The last gear of a toy's drive must let go when a child holds the wheels. It sits on a hub that turns the output shaft. Datum: the hub's flat upper face, z = 0.

- Hub: a 4.2 mm nose upward through the gear; on the face, six radial ridges, 0.7 mm high with 45 degree flanks, from radius 3.4 to 5.2 mm.
- A washer, 9 mm across, presses the gear down with 4.5 N when its underside is at z 2.2. The force grows by 0.9 N per mm of lift, which is stopped at 0.9 mm.
- Driving pinion: 10 teeth, module 0.5, 20 degrees, shift +0.3, from z -0.2 to 4.2, axis 12.5 mm away. Ratio 4:1.
- The gears above it start at z 4.2; the case below it reaches up to z -0.3.
- Slip between 24 and 55 mN m, at about 200 rpm, in grease.

Make 100,000 a year.

I let the gear itself be half of the clutch. Six V grooves in its underside fit the hub's ridges, and when the torque is too high it climbs them, drops into the next set and clicks. At a mean radius of 4.3 mm, with a friction of 0.2, it slips at 4.5 x 4.3 x 1.5 = 29 mN m, rising to 33 as it lifts. That lies between the limits.

Forty teeth of module 0.5 give the ratio at 12.5 mm, with a shift of -0.3 to suit the pinion. The face is 2.2 mm, the height that sets the spring, and 1.5 mm remains behind the grooves. Lifted by 0.9 mm, the teeth are still within the pinion's length and clear of the gears above. The tooth force is 33/10 = 3.3 N, about 11 MPa at the root.

A 4.4 mm bore slides freely on the nose. Moulded acetal takes the sliding, and teeth and grooves come from one core, so they stay in line.

The part in CadQuery (millimetres):

```python
"""Clutch gear."""

import math
import cadquery as cq

PLAY = 0.1  # between the bore and the hub's nose, on each side
MODULE, PRESSURE_ANGLE, SHIFT, BACKLASH = 0.5, 20, 0.3, 0.05  # backlash: off each tooth
CLUTCH_TEETH = 40
CLUTCH_D = 11
CLUTCH_NOSE_D = 4.2
CLUTCH_W = 2.2
CLUTCH_TOOTH = 0.7


def tan(degrees):
    return math.tan(math.radians(degrees))


def polar(radius, degrees):
    return radius * math.cos(math.radians(degrees)), radius * math.sin(math.radians(degrees))


def tooth_flank(module, count, shift, backlash):
    """Radius and half a tooth's angle at the root, and at the start, middle and end of an involute flank."""
    pitch = module * count / 2
    base, tip, root = pitch * math.cos(math.radians(PRESSURE_ANGLE)), pitch + module * (1 + shift), pitch - module * (1.25 - shift)

    def involute(radius):
        angle = math.acos(base / radius)
        return math.tan(angle) - angle

    thick = module * (math.pi / 2 + 2 * shift * tan(PRESSURE_ANGLE)) - backlash
    return [(r, math.degrees(thick / (2 * pitch) + involute(pitch) - involute(max(r, base)))) for r in (root, base, (base + tip) / 2, tip)]


def gear_outline(count, shift):
    """Involute teeth of MODULE with round roots; the first points along X."""
    (root, _), (base, wide), (mid, half), (tip, narrow) = tooth_flank(MODULE, count, shift, BACKLASH)
    step = 360 / count
    outline = cq.Workplane("XY").moveTo(*polar(base, -wide))
    for middle in (step * k for k in range(count)):
        outline = (
            outline
            .threePointArc(polar(mid, middle - half), polar(tip, middle - narrow))
            .lineTo(*polar(tip, middle + narrow))
            .threePointArc(polar(mid, middle + half), polar(base, middle + wide))
            .threePointArc(polar(root, middle + step / 2), polar(base, middle + step - wide))
        )
    return outline.close()


def ratchet(inner, outer):
    """Six V ridges on Z = 0, with flanks of 45 degrees."""
    one = (
        cq.Workplane("YZ", origin=(inner, 0, 0))
        .polyline([(-CLUTCH_TOOTH - 0.1, 0), (CLUTCH_TOOTH + 0.1, 0), (0.1, CLUTCH_TOOTH), (-0.1, CLUTCH_TOOTH)])
        .close()
        .extrude(outer - inner)
    )
    ridges = one
    for k in range(1, 6):
        ridges = ridges.union(one.rotate((0, 0, 0), (0, 0, 1), 60 * k))
    return ridges


result = (
    gear_outline(CLUTCH_TEETH, -SHIFT)
    .extrude(CLUTCH_W)
    .cut(ratchet(3.2, CLUTCH_D / 2))
    .faces(">Z")
    .workplane(origin=(0, 0, 0))
    .hole(CLUTCH_NOSE_D + 2 * PLAY)
)
```
